This plate joins a cassette handler to the lift flange in a vacuum load lock and houses the bearing of its drive spindle; 150 are needed a year. Take the spindle axis as datum, with y toward the door. From below come a hollow 21 mm spigot, a 4 mm dowel at (0, -62) and four M5 screws on a 60 mm circle, on the axes. On top sit a base, held by M5 screws at (±55, 27) and (±55, -34), and a bearing cover, held by M3 screws at (±34, 10) and (±34, -28). The bearing is 12 x 24 x 6 mm, flush with the top. A person leaning on the open handler puts about 60 N m on the plate, tipping it toward the door. A swinging frame passes at the same level and leaves x = ±75 free at y = 34.

I mill it from 9 mm 6061-T6. The thickness is the bearing's 6 mm plus a 3 mm lip, and the lip's 21 mm bore doubles as the pilot for the spigot. Seat and pilot are bored in one set-up, so the spindle runs true to the lift. The seat is 0.01 mm under the bearing's 24 mm, for a press fit.

All screw holes are tapped right through, so none traps gas on its own. The base's screws stand 61 mm apart along y. At 60 N m the rear pair pulls about 60 / 0.061 / 2 = 0.5 kN each, which 8.5 mm of M5 thread in aluminium carries easily.

The plate is 146 mm wide and narrows to 124 mm at its front edge, beside the swinging frame. At the rear it ends in an arc of 117 mm radius.

The model, in CadQuery:

```python
"""Round plate."""

import cadquery as cq

BEARINGS = {624: (4, 13, 5), 686: (6, 13, 5), 608: (8, 22, 7), 6901: (12, 24, 6)}
SEATS = {number: across - 0.01 for number, (_, across, _) in BEARINGS.items()}  # N7: the outer rings are pressed in
SHOULDERS = {number: across - 3 for number, (_, across, _) in BEARINGS.items()}
WIDTHS = {number: width for number, (_, _, width) in BEARINGS.items()}
PLATE_T, PLATE_R = 9, 117
PLATE_HALF = [(62, 34), (73, 0), (73, -PLATE_R - 1)]
MOUNT_PCD = 60  # four M5 for the lift flange
PILOT_D, MOUNT_PIN, MOUNT_PIN_D = SHOULDERS[6901], (0, -62), 4  # H7, for the flange's spigot and dowel
BASE_SCREWS = [(55, 27), (-55, 27), (55, -34), (-55, -34)]
RETAINER_SCREWS = [(x, y) for x in (-34, 34) for y in (-28, 10)]


def both(half):
    return half + [(-u, v) for u, v in reversed(half)]


seat, width = SEATS[6901], WIDTHS[6901]
plate = (
    cq.Workplane("XY")
    .polyline(both(PLATE_HALF))
    .close()
    .extrude(PLATE_T)
    .edges("|Z and >>Y[-3]")
    .fillet(10)
    .edges("|Z and >Y")
    .fillet(5)
    .intersect(cq.Workplane("XY").circle(PLATE_R).extrude(PLATE_T))
)
plate = (
    plate.copyWorkplane(cq.Workplane("XY", origin=(0, 0, PLATE_T)))
    .pushPoints([(0, 0)])
    .cboreHole(PILOT_D, seat, width)
    .pushPoints([MOUNT_PIN])
    .hole(MOUNT_PIN_D)
    .pushPoints(BASE_SCREWS)
    .hole(5)
    .polarArray(MOUNT_PCD / 2, 0, 360, 4)
    .hole(5)
    .pushPoints(RETAINER_SCREWS)
    .hole(3)
)

result = plate
```
